We need the panel that closes the cable entry at the back of a robot's cast base and carries its sockets. Measure y from the base's centreline and z up from its underside.

The recess for it is 154 mm wide and 118 high, from z = 5, round a window from y = −58 to 58 and z = 13 to 108. Six M4 threads lie at y = ±67, z = 20, 60 and 100.

It carries two heavy-duty housings (flange 93 × 43, cut-out 66 × 35, M4 screws on 83 × 32), one M12×1 socket with a 16 mm hexagon, and an M6 earth stud. No nuts can go behind it, since the wiring fills the space there. Someone will pull a plug by its cable, say 150 N. Welding dust all round; 1,500 a year.

Four fittings have to share one window with no nuts behind the panel, so the panel itself must hold threads. Laser-cut S235, 5 mm thick, gives seven turns of M4 and five of M6 and M12×1. It is tapped, then powder-coated with every thread plugged, since the coat would jam them. A 16 mm spot round the earth stud's hole is masked on both faces, so that the earth terminals lie on bare steel. The model still lacks both the coat and the masked spots.

The plate is 152 × 116 mm, 1 mm clear of the recess on every side. The two housings lie one above the other at z = 37 and 85, which leaves 5 mm between their flanges and a 13 mm web between the cut-outs. Both are shifted to y = −10. That opens a strip on the other side for the M12 socket at z = 61 and the earth stud at z = 28, both at y = 48. The socket's hexagon then clears the flanges by at least 2 mm.

Six 4.5 mm holes take the fixing screws, three down each side. Laid dry on the casting, the plate would let welding dust creep in to the wiring. So a 2 mm bead of alkoxy-cure silicone, which doesn't corrode copper, goes round the window before the plate is screwed down. It lies inside the screws, on a strip at least 6.7 mm wide, and is cut and laid afresh whenever the plate comes off. The screws' threads run right through the casting's wall, so thread locker closes them.

The model, in CadQuery:

```python
"""Connector plate."""

import cadquery as cq

REAR_X = -305
PANEL_WIDTH, PANEL_BOTTOM, PANEL_TOP = 152, 6, 122
PANEL_T = 5
PANEL_SCREWS = [(y, z) for y in (-67, 67) for z in (20, 60, 100)]
SOCKETS_AT = [(-10, z) for z in (37, 85)]
FEED_SOCKET = (48, 61)  # M12 panel socket
SOCKET_SCREWS = [(y + dy, z + dz) for y, z in SOCKETS_AT for dy in (-41.5, 41.5) for dz in (-16, 16)]  # size 10B bulkhead housing
EARTH_STUD = (48, 28)  # takes the site's bonding strap outside

# size 10B panel cut-out
cutouts = (
    cq.Workplane("YZ", origin=(REAR_X, 0, 0))
    .pushPoints(SOCKETS_AT)
    .rect(66, 35)
    .extrude(-PANEL_T)
    .edges("|X")
    .fillet(3)
)

plate = (
    cq.Workplane("YZ", origin=(REAR_X, 0, 0))
    .moveTo(0, (PANEL_BOTTOM + PANEL_TOP) / 2)
    .rect(PANEL_WIDTH, PANEL_TOP - PANEL_BOTTOM)
    .extrude(-PANEL_T)
    .edges("|X")
    .fillet(4)
    .cut(cutouts)
    .pushPoints(PANEL_SCREWS)
    .hole(4.5)  # a bead of silicone goes round the casting's window, inside these
    .pushPoints(SOCKET_SCREWS)
    .hole(4)
    .pushPoints([FEED_SOCKET])
    .hole(12)
    .pushPoints([EARTH_STUD])
    .hole(6)
)

result = plate
```
